- Drives the swivel of a robotic thumb and must hold it when the motor has no current. Datum: worm axis, x from the motor-side bush's face.
- Bronze wheel: module 0.7, 20 teeth, right-handed, 20° flanks, axis at x 8.5, 11 mm from the worm's axis.
- Space between the two bronze bush faces: 13.7 mm. The faces are 6.4 mm across and take the thrust.
- Motor shaft: 3 mm, round, running through both bushes. A 1 mm cross pin, 5 mm long, sits in it at x 2. The motor must feel torque only, no thrust.
- Room: 5.1 mm round the axis.
- Load: 1.2 N m at the wheel, so 1200 / 7 = 171 N of thrust either way; 174 mN m from the shaft.
- 250 rpm, greased, indoors; 100 a year.

Holding without current calls for a small lead angle, so the thread has one start. On a pitch diameter of 8 mm, which the 11 mm centre distance leaves, the angle is atan(0.7 / 8) = 5°. That locks as long as friction in the greased mesh stays above about 0.08, which should be tested.

The worm is 13.6 mm long and floats by 0.1 mm between the bush faces, so thrust never reaches the motor. The thread is 9.4 mm across. A plain hub, 6.2 mm across and 4.5 mm long, has a slit 1.2 mm wide and 3 mm deep that takes the cross pin. The slit ends before the thread starts. On this slit end 171 N makes about 9 MPa.

It is turned from 420 stainless, with the thread cut on the lathe. Tumbling rounds the edges, then it is hardened to spare the flanks, and the 3.02 mm bore is ground.

The part in build123d (millimetres):

```python
"""Worm. It floats on the shaft between the flanges of two bronze bushes, which take its thrust; the motor only turns it.

The worm's axis is Z here, with the wheel on the -X side. The hub's end is z = 0, which is x 0.05 in the brief when the float is shared evenly.
SWIVEL_X, MOTOR_WALL and END_WALL lie along the same axis, but count from a zero 12 mm before the brief's.
"""

import math
from build123d import *

SWIVEL_X = 20.5
SLIT = 1.2
BOND = 0.02
SHAFT_D = 3
BACKLASH = 0.06
MODULE = 0.7
WORM_D = 8
WORM_LENGTH = 13.6
WORM_HUB = (6.2, 4.5)
WORM_SLIT_DEPTH = 3
MOTOR_WALL = (7.5, 11.5)
END_WALL = (26.2, 28.9)
CUT = Mode.SUBTRACT


def outline(corners):
    """A face inside corners (u, v) or (u, v, radius)."""
    points, ends = [Vector(c[0], c[1]) for c in corners], []
    for k, (corner, p) in enumerate(zip(corners, points)):
        back, on = (points[k - 1] - p).normalized(), (points[(k + 1) % len(points)] - p).normalized()
        radius, half = (corner[2] if len(corner) > 2 else 0), math.radians(back.get_angle(on)) / 2
        run = radius / math.tan(half)
        ends.append((p + back * run, p + (back + on).normalized() * radius * (1 / math.sin(half) - 1), p + on * run) if radius else (p,))
    edges = []
    for here, following in zip(ends, ends[1:] + ends[:1]):
        if len(here) == 3:
            edges.append(Edge.make_three_point_arc(*here))
        if (following[0] - here[-1]).length > 1e-6:
            edges.append(Edge.make_line(here[-1], following[0]))
    face = Face(Wire(edges))
    return face if face.normal_at().Z > 0 else -face


def block(xs, ys, zs, mode=Mode.ADD):
    with Locations((sum(xs) / 2, sum(ys) / 2, sum(zs) / 2)):
        Box(abs(xs[1] - xs[0]), abs(ys[1] - ys[0]), abs(zs[1] - zs[0]), mode=mode)


def both(half):
    return -half, half


def sleeve_profile(d, bore, length, edge=0.2):
    """The section of a round piece with a bore, chamfered outside at the upper end."""
    return (bore / 2, 0), (d / 2, 0), (d / 2, length - edge), (d / 2 - edge, length), (bore / 2, length)


def worm_gap(module, above):
    """The gap's width between 20 degree flanks, so far above the pitch line."""
    return math.pi * module / 2 + BACKLASH / 2 + 2 * above * math.tan(math.radians(20))


def worm_thread(module, d, gap_z, turns):
    """Cuts a right-handed worm that has a gap at this height on its +X side."""
    lead = math.pi * module
    section = Plane.XZ * outline([(d / 2 + above, side * worm_gap(module, above) / 2) for side in (-1, 1) for above in (-1.25 * module, module + 0.2)[::side]])
    turn = Solid.sweep(section, Wire([Edge.make_helix(lead, lead, d / 2)]), is_frenet=True)
    for k in turns:
        add(Pos(0, 0, gap_z + k * lead) * turn, mode=CUT)


WORM_START = (MOTOR_WALL[1] + END_WALL[0] - WORM_LENGTH) / 2
WORM_BLANK = (((SHAFT_D + BOND) / 2, 0), (WORM_HUB[0] / 2, 0), (WORM_HUB[0] / 2, WORM_HUB[1]), (WORM_D / 2 + MODULE, WORM_HUB[1]),
              *sleeve_profile(WORM_D + 2 * MODULE, SHAFT_D + BOND, WORM_LENGTH, 0.8)[2:])
WORM_PHASE = SWIVEL_X - WORM_START - math.pi * MODULE / 2  # a gap faces the wheel's nearest tooth

with BuildPart() as piece:
    revolve(Plane.YZ * outline(WORM_BLANK), Axis.Z)
    worm_thread(MODULE, WORM_D, WORM_PHASE, range(-2, 4))
    block(both(WORM_D), both(SLIT / 2), (0, WORM_SLIT_DEPTH), CUT)

result = piece.part
```
